The leg that isn't operated on lies along a padded board. Design the padding. Datum: the board's swing axis; x toward the foot, y from the board's middle.
- Board: x = -7 to 825, 240 mm wide, outer corners of 14 mm radius.
- At the foot end the board has a notch 44 mm wide, from x = 800 outward. A 20 mm post stands in it at x = 820.
- Two pegs, 12 mm thick and 20 high, at (130, 60) and (620, -60).
- The pelvic padding beside it is 68 mm high; the two must be level where they meet.
- Leg load up to 180 N.
- Wiped with disinfectant after each patient, and removable without tools. Yearly number: 100.

The leg touches only a strip of the board. A leg 110 mm thick that sinks 25 mm into the foam rests on a width of 92 mm; over a length of 500 mm, 180 N then give 3.9 kPa on average. That is little below the 4.3 kPa (32 mmHg) often taken as a guide for skin in long operations, and under the middle of the leg, where the foam is pressed deepest, the guide is exceeded: if the foam's resistance grows in step with the depth, the pressure there is 1.4 times the average, about 5.5 kPa. So the foam must be soft enough to let the leg sink that far, and must press back almost evenly over the width. A sample has to show both, with the pressure measured under a leg, before the mould is made. Cleaning decides the construction: one moulding in integral-skin foam, with no seams or cover.

The outline follows the board 1 mm inside its edge, so the foam doesn't hang over when the board is swung. The notch is repeated and keeps the foam 10 mm from the post. The height is 68 mm, level with the pelvic padding. Over roughly the last 100 mm the top slopes down, to about 40 mm at the foot end.

The sides have 2 degrees of draft, and the upper edge is rounded by 7 mm all the way round, along the slope and the notch too. The slope is therefore cut before the rounding. Cut after it, the slope would take the rounding away over the last 50 mm, and leave sharp edges at the sides, the foot end and the notch, where the skin would tear first. The slope also leaves the flat top without a kink, so that the rounding runs on over it. Two holes of 11.5 mm squeeze the pegs and hold the cushion against sliding and turning. At 21 mm they are deeper than the pegs, so the foam lies flat on the board.

The part in CadQuery (millimetres):

```python
"""Board cushion."""

import math

import cadquery as cq

CUSHION_T = 68
CUSHION_EDGE = 7
FOAM_DRAFT = 2
PEG_D = 12
PEG_L = 20
BOARD_PEGS = [(130, 60), (620, -60)]
BOARD_X = (-7, 825)
BOARD_W = 240
COUNTER_X = 820


def board_plan(inset=0):
    """The board's outline, with a notch whose rounded corners run into each other."""
    left, right = BOARD_X[0] + inset, BOARD_X[1] - inset
    side = BOARD_W / 2 - inset
    notch = COUNTER_X - 20
    return (
        cq.Workplane("XY")
        .moveTo(left + 14, -side)
        .lineTo(right - 14, -side)
        .tangentArcPoint((right, -side + 14), relative=False)
        .lineTo(right, -32)
        .tangentArcPoint((notch + 14, -22), relative=False)
        .tangentArcPoint((notch, -8), relative=False)
        .lineTo(notch, 8)
        .tangentArcPoint((notch + 14, 22), relative=False)
        .tangentArcPoint((right, 32), relative=False)
        .lineTo(right, side - 14)
        .tangentArcPoint((right - 14, side), relative=False)
        .lineTo(left + 14, side)
        .tangentArcPoint((left, side - 14), relative=False)
        .lineTo(left, -side + 14)
        .tangentArcPoint((left + 14, -side), relative=False)
        .close()
    )


end = BOARD_X[1] + 10
slope = math.atan2(32, 80)
bend = 150 * math.tan(slope / 2)

# The block is drawn too high, and one cut makes the flat top and the slope
block = board_plan(1).extrude(CUSHION_T + 5, taper=FOAM_DRAFT)
above = (
    cq.Workplane("XZ")
    .moveTo(BOARD_X[0] - 10, CUSHION_T + 20)
    .lineTo(BOARD_X[0] - 10, CUSHION_T)
    .lineTo(end - 80 - bend, CUSHION_T)
    .tangentArcPoint(
        (end - 80 + bend * math.cos(slope), CUSHION_T - bend * math.sin(slope)),
        relative=False,
    )
    .lineTo(end, CUSHION_T - 32)
    .lineTo(end, CUSHION_T + 20)
    .close()
    .extrude(BOARD_W, both=True)
)
cushion = block.cut(above)

# Only then is the rim rounded: the upper edges of all the sides, the notch's too
cushion = (
    cushion.faces()
    .filter(lambda face: abs(face.normalAt().z) < 0.1)
    .edges()
    .filter(lambda edge: edge.BoundingBox().zmin > 1)
    .fillet(CUSHION_EDGE)
)

pegs = (
    cq.Workplane("XY")
    .pushPoints(BOARD_PEGS)
    .circle((PEG_D - 0.5) / 2)
    .extrude(PEG_L + 1)
)
result = cushion.cut(pegs)
```
